We need the enclosure that carries the operator controls in a training bench's drawer. It is wired on a workbench, then screwed down onto the drawer's flat floor, which closes it.

It holds:
- six lamps, six buttons, two selectors, a buzzer and an emergency stop, all for 16 mm holes and reaching 28 mm below the panel's face; heads are 20 mm across, the stop's 32 mm
- fifteen 2 mm safety sockets for 8 mm holes
- five M16 panel connectors, with cables arriving from behind
- a relay board, 90 × 92 mm, with holes at 81 × 83 mm, on pressed 10 mm standoffs
- an M5 earth stud.

The floor has two M5 nuts, 332 mm apart front to back, 17 mm right of the enclosure's middle. Its space is 192 mm wide, 440 mm deep and 125 mm high, controls included. Everything is 24 V. Students slap the stop with up to 100 N. 150 a year.

All parts hang on one piece, so it can be wired upside down with everything in reach. That calls for a hood with four walls and no base: 2 mm 5052 aluminium, laser-cut, folded and powder coated. Inside, a 12 mm circle round the earth stud's hole is masked from the coating, so that the earth lug clamps on bare metal. The laser cuts every hole, so the crowded layout needs no drilling jig.

The hood is 186 × 310 mm and 70 mm high. Under the deepest control that leaves 42 mm for wires. An 18 mm foot at each end reaches the floor nuts.

Lamps stand in a row behind their buttons at 30 mm pitch, which leaves 10 mm between heads. The stop sits in the front right corner, 33 mm from the side and 27 mm from the front, where the folded walls back it up against a slap. Sockets lie behind the lamps in two rows at 19.6 mm pitch. The board hangs at the rear, near the five connector holes in the back wall.

The model, in build123d:

```python
"""Button panel."""

from collections import namedtuple
from functools import cache
from build123d import *

UP = (0, 0, 1)
DOWN = (0, 0, -1)
RIGHT = (1, 0, 0)
BACK = (0, 1, 0)
SIDES = (-1, 1)


def at(x, y, z, way=UP, along=None):
    """A place whose z axis points along way, and whose x axis along along."""
    return Plane((x, y, z), x_dir=along or (RIGHT if abs(way[0]) < 0.9 else BACK), z_dir=way).location


CLEAR = {3: 3.4, 4: 4.5, 5: 5.5, 6: 6.6, 10: 11}
BRACKET = 2
GLAND_D = 16
HOOD_T = BRACKET
MODULE_L = 310
MODULE_H = 70
MODULE_FOOT = 18
MODULE_W = (262, 122, 236, 186)  # power, inverter, PLC, buttons
MODULE_STUD_AT, MODULE_SCREW_X = ((45, 128), (-48, 114), (-20, 122), (-72, 105)), (0, 17, 0, 17)
ENTRY_Z = -48
SOCKET_PITCH = 19.6
BUTTON_D, BUTTON_PITCH, STOP_ROW_Y = 16, 30, -128
LAMP_AT = [((k - 2.5) * BUTTON_PITCH, -45) for k in range(6)]
BUTTON_AT = [((k - 2.5) * BUTTON_PITCH, -82) for k in range(6)]
SELECTOR_AT, BUZZER_AT, STOP_AT = [(-65, STOP_ROW_Y), (-30, STOP_ROW_Y)], (5, STOP_ROW_Y), (60, STOP_ROW_Y)
BUTTON_SOCKET_AT = [((k - 3.5) * SOCKET_PITCH, y) for y, count in ((-5, 8), (20, 7)) for k in range(count)]
BUTTON_ENTRY_X = [(k - 2) * 34 for k in range(5)]  # links to the power module, the PLC, the dump valve, the inverter and the drawer switch
BOARD_L = 90
BOARD_W = 92
BOARD_Y = 80
BOARD_HOLES = [(i * (BOARD_L / 2 - 4.5), j * (BOARD_W / 2 - 4.5)) for i in SIDES for j in SIDES]
Socket = namedtuple("Socket", "pin groove depth hole across high tail plug")
SIGNAL_SOCKET = Socket(pin=2, groove=(3.6, 5.6), depth=11, hole=8, across=9.6, high=6.5, tail=15, plug=20)
HANGING = (Align.CENTER, Align.CENTER, Align.MAX)
CUT = Mode.SUBTRACT


def block(x0, x1, y0, y1, z0, z1, mode=Mode.ADD):
    with Locations(((x0 + x1) / 2, (y0 + y1) / 2, (z0 + z1) / 2)):
        Box(abs(x1 - x0), abs(y1 - y0), abs(z1 - z0), mode=mode)


def bore(d, depth, *places):
    """A flat-bottomed hole sunk from each place."""
    with Locations(*places):
        Cylinder(d / 2, depth, align=HANGING, mode=CUT)


def bend(start, end, one, other, t):
    """A square bend along the outer corner from start to end, between legs that leave it along one and other."""
    inward, run = Vector(one) + Vector(other), Vector(end) - Vector(start)
    with BuildSketch(Plane(Vector(start) + inward * 2 * t, x_dir=-inward, z_dir=run)) as quarter:
        Circle(2 * t)
        Circle(t, mode=CUT)
        Polygon((0, 0), (3 * t, -3 * t), (3 * t, 3 * t), align=None, mode=Mode.INTERSECT)
    extrude(quarter.sketch, amount=run.length)


def on_top(z, points):
    return [at(x, y, z) for x, y in points]


MODULE_SCREW_Y = (MODULE_L + MODULE_FOOT) / 2 + 2


def hood(k):
    """Module k's face on z = 0, its four walls folded down, a foot at each end, and the hole for its earth stud."""
    t, x, y, low = HOOD_T, MODULE_W[k] / 2, MODULE_L / 2, -MODULE_H
    flat, gap = 2 * t, t + 0.2
    block(flat - x, x - flat, flat - y, y - flat, -t, 0)
    for i in SIDES:
        bend((i * x, flat - y, 0), (i * x, y - flat, 0), (-i, 0, 0), DOWN, t)
        block(i * x, i * (x - t), gap - y, y - gap, -flat, low)
        bend((flat - x, i * y, 0), (x - flat, i * y, 0), (0, -i, 0), DOWN, t)
        block(gap - x, x - gap, i * y, i * (y - t), -flat, low + flat)
        bend((gap - x, i * (y - t), low), (x - gap, i * (y - t), low), (0, i, 0), UP, t)
        block(gap - x, x - gap, i * (y + t), i * (y + MODULE_FOOT), low, low + t)
    bore(CLEAR[5], t, at(*MODULE_STUD_AT[k], 0), *(at(MODULE_SCREW_X[k], j * MODULE_SCREW_Y, low + t) for j in SIDES))


def entry(x, z=ENTRY_Z):
    """A place on a hood's rear wall."""
    return at(x, MODULE_L / 2, z, BACK)


BUTTON_LINKS = [entry(x) for x in BUTTON_ENTRY_X]
CONTROLS_AT = [*LAMP_AT, *BUTTON_AT, *SELECTOR_AT, BUZZER_AT, STOP_AT]
STANDOFF_AT = [(x, BOARD_Y + y) for x, y in BOARD_HOLES]


@cache
def make_button_panel():
    with BuildPart() as part:
        hood(3)
        bore(BUTTON_D + 0.3, HOOD_T, *on_top(0, CONTROLS_AT))
        bore(SIGNAL_SOCKET.hole, HOOD_T, *on_top(0, BUTTON_SOCKET_AT))
        bore(4.2, HOOD_T, *on_top(0, STANDOFF_AT))
        bore(GLAND_D + 0.4, HOOD_T, *BUTTON_LINKS)
    return part.part


result = make_button_panel()
```
